The tilting head of a welding positioner hangs in a boom on one journal at each side. This plate carries the near journal.

Datum is the tilt axis; x forward, z toward the table, in mm.

- The head's deck, x -214 to 150, has its underside at z 40 and is welded on.
- A conduit eye is welded inside at (-58, -40).
- The journal is 30 in diameter and goes in from inside. Its flange, 62 across, is held by four M6 screws on a 46 circle, at 45 degrees to the axes.
- It carries up to about 4.5 kN, acting 22 mm outside the plate's middle.
- A sheet cover slides over the plate. Its M5 screws are at (-69, -60) and (-70, 26); its floor lies at z -74 near x -85 and at z -83 from x -20 forward.
- Both journals must line up. 40 a year.

The journal overhangs, so the plate sees 4,500 x 0.022 = 99 N m of twist as well as the load. I use 10 mm S355 and weld it to the deck along a 259 mm top edge, which is far longer than the flange.

The lower edge is at z -72, 41 mm below the flange's rim and just inside the cover. The front corners are rounded. The outline is cut by laser and tumbled, because hands meet its edges. The 30 mm hole is reamed after welding, in line with the other side, and has a 1 mm lead-in on the inner face, where the journal enters. The M6 and M5 holes are tapped right through, so no nuts are needed.

The model, in FreeCAD:

```python
"""Near cheek, drawn flat with the tilt axis at the origin: y here is the brief's z, and z runs outward from the inner face at z = 0."""

import math
import FreeCAD as App
import Part
from FreeCAD import Vector

PLATE_T = 10
PIVOT_D = 30
LEAD_IN = 1
DECK_Z, DECK_X = 40, (-214, 150)
CHEEK_BACK, CHEEK_FRONT, CHEEK_Z = -85, 120, -72
TRUNNION_PCD = 46
COVER_SCREWS = [(-69, -60), (-70, 26)]


def cos(angle):
    return math.cos(math.radians(angle))


def sin(angle):
    return math.sin(math.radians(angle))


def circle(pcd, count, start=0, at=(0, 0)):
    return [(at[0] + pcd / 2 * cos(start + 360 * k / count), at[1] + pcd / 2 * sin(start + 360 * k / count)) for k in range(count)]


def drill(size, points):
    """Cutters for holes right through the plate."""
    return [Part.makeCylinder(size / 2, PLATE_T, Vector(x, y, 0)) for x, y in points]


CHEEK_REAR = [(DECK_X[1] - 6, DECK_Z), (CHEEK_BACK - 30, DECK_Z), (CHEEK_BACK, DECK_Z - 20, 15), (CHEEK_BACK, CHEEK_Z, 5)]
outline = [*CHEEK_REAR, (CHEEK_FRONT, CHEEK_Z, 25), (DECK_X[1] - 6, -20, 20)]

points = [Vector(c[0], c[1], 0) for c in outline]
plate = Part.Face(Part.makePolygon(points + points[:1])).extrude(Vector(0, 0, PLATE_T))
for x, y, radius in (c for c in outline if len(c) > 2):
    middle = Vector(x, y, PLATE_T / 2)
    corner = [e for e in plate.Edges if e.CenterOfMass.distanceToPoint(middle) < 0.001]
    plate = plate.makeFillet(radius, corner)

holes = drill(PIVOT_D, [(0, 0)])
holes.append(Part.makeCone(PIVOT_D / 2 + LEAD_IN, PIVOT_D / 2, LEAD_IN))
holes += drill(6, circle(TRUNNION_PCD, 4, 45))
holes += drill(5, COVER_SCREWS)
for hole in holes:
    plate = plate.cut(hole)

result = plate.removeSplitter()
Part.show(result)
```
